- Round neck between the roof of a feed bin and its lid. A truck's spout needs 480 mm clear.
- Datum: bin's axis, heights from the pad.
- Below: a 40° roof cone with its apex at 4,938 and a hole of radius 297. Its laps stand up to 1.65 mm proud. Eighteen 8 mm bolts at radius 315.
- Above: the lid rests at 4,854. Its skirt has an inside radius of 313 and hangs to 4,789.
- Before it lifts, the lid slides up to 16 mm toward its hinge. Two bolt heads inside the skirt, opposite the hinge, reach in to radius 307 at height 4,812.
- The hinge bracket sits on radius 292, centred in line with one of the roof bolts, with its own bolts at ±12°, heights 4,716 and 4,748. Opposite, a keeper has bolts at 4,712 and 4,734.
- A ladder's stand-off loads two of the roof bolts with up to 850 N.
- 1,000 a year, outdoors.

Everything here is round, and 1,000 a year doesn't pay for a drawing die, so the collar is spun from a disc of 2 mm galvanised DX51D. It is drilled, and its centre is cut out last.

The lower flange follows the roof's 40° and lies on the laps. It reaches radius 334, which leaves about 25 mm of metal outside the bolts. The wall is straight at radius 292 where hinge and keeper are bolted on.

Above that, the sliding lid decides the shape. After 16 mm its bolt heads stand at radius 291 and would catch a straight wall. So the top 60 mm, hidden under the skirt, narrows by 11 mm. The heads then pass, though closely.

A short lip turns inward at the top. It gives the lid a smooth, rounded seat, stiffens the edge and leaves a 550 mm opening for the spout.

The part in OpenSCAD (millimetres):

```openscad
// Lid collar.

$fn = 96;
ROUND_FN = 360;  // for the large radii

SHELL_T = 1;
LIGHT_T = 2;
HOLE_D = 9;
WALL_R = 1371.5;
WAVE = 67.7;
WAVE_DEPTH = 12.7;
WAVES = 12;
WALL_Z = 2950;
CREST_R = WALL_R + (WAVE_DEPTH + SHELL_T) / 2;
PANELS = 9;
ROOF_SLOPE = 40;
HALF_PANEL = 180 / PANELS;
ROOF_ANGLES = [350 : -40 : 30];
EAVE_Z = WALL_Z + WAVES * WAVE + 18;
ROOF_SHIFT = SHELL_T / 2 / sin(HALF_PANEL) / sin(ROOF_SLOPE);
EAVE_R = CREST_R + ROOF_SHIFT * sin(HALF_PANEL + 2);
ROOF_APEX = EAVE_Z + EAVE_R * tan(ROOF_SLOPE);
SPUN_BEND = 4;
COLLAR_R = 292;
FILL_D = 550;
COLLAR_FLANGE_R = 334;
COLLAR_BOLT_R = 315;
// drawn in under the lid's skirt, so that the lid can slide and its lock bolts' heads pass the rim
COLLAR_NECK = 11;
COLLAR_SHOULDER = 60;
COLLAR_LIFT = 1.65 * SHELL_T;  // the flange lies on the laps
LID_Z = 4855;
HINGE_BOLT_Z = [4716, 4748];
HINGE_WING = 12;
KEEPER_BOLT_Z = [4712, 4734];
OPENER = 330;

function ahead(a) = [cos(a), sin(a)];
function left(a) = [-sin(a), cos(a)];

// Arc at a corner where the heading changes from a to b, on the face lifted off the line
function bend(corner, a, b, t, r, lift) =
    let (
        turn = b - a,
        s = sign(turn),
        near_r = r + (s > 0 ? t : 0),
        setback = near_r * tan(abs(turn) / 2),
        centre = corner - setback * ahead(a) + s * near_r * left(a),
        steps = ceil(abs(turn) / 360 * $fn)
    )
    [for (k = [0 : steps]) centre - (s * near_r - lift) * left(a + turn * k / steps)];

// One face of the sheet, from the first point to the last
function side(points, t, r, lift) =
    let (
        last = len(points) - 1,
        ways = [for (i = [0 : last - 1])
            let (d = points[i + 1] - points[i]) atan2(d[1], d[0])]
    )
    [
        points[0] + lift * left(ways[0]),
        for (i = [1 : last - 1])
            each bend(points[i], ways[i - 1], ways[i], t, r, lift),
        points[last] + lift * left(ways[last - 1])
    ];

// Sheet t thick on the left of a line through points, bent to the inside radius r.
module section(points, t, r = SPUN_BEND) {
    near = side(points, t, r, 0);
    far = side(points, t, r, t);
    polygon(concat(near, [for (i = [len(far) - 1 : -1 : 0]) far[i]]));
}

module wall_holes(heights) {
    for (z = heights)
        translate([COLLAR_R, 0, z])
            rotate([0, 90, 0])
                cylinder(d = HOLE_D, h = 16, center = true);
}

// Square to the roof
module flange_hole() {
    translate([COLLAR_BOLT_R, 0, ROOF_APEX - COLLAR_BOLT_R * tan(ROOF_SLOPE)])
        rotate([0, ROOF_SLOPE, 0])
            cylinder(d = HOLE_D, h = 16, center = true);
}

RIM_Z = LID_Z - SHELL_T - LIGHT_T;
LID_COLLAR = [
    [FILL_D / 2, RIM_Z],
    [COLLAR_R - LIGHT_T - COLLAR_NECK, RIM_Z],
    [COLLAR_R - LIGHT_T, RIM_Z - COLLAR_SHOULDER],
    for (r = [COLLAR_R - LIGHT_T, COLLAR_FLANGE_R])
        [r, ROOF_APEX + COLLAR_LIFT / cos(ROOF_SLOPE) - r * tan(ROOF_SLOPE)]
];

module collar() {
    difference() {
        rotate_extrude($fn = ROUND_FN)
            section(LID_COLLAR, LIGHT_T, $fn = 96);

        // Flange holes, square to the roof
        for (angle = ROOF_ANGLES, a = [angle, angle + HALF_PANEL])
            rotate([0, 0, a])
                flange_hole();

        // Hinge and keeper holes through the wall
        for (a = [HINGE_WING, -HINGE_WING])
            rotate([0, 0, OPENER + a])
                wall_holes(HINGE_BOLT_Z);
        rotate([0, 0, OPENER + 180])
            wall_holes(KEEPER_BOLT_Z);
    }
}

collar();
```
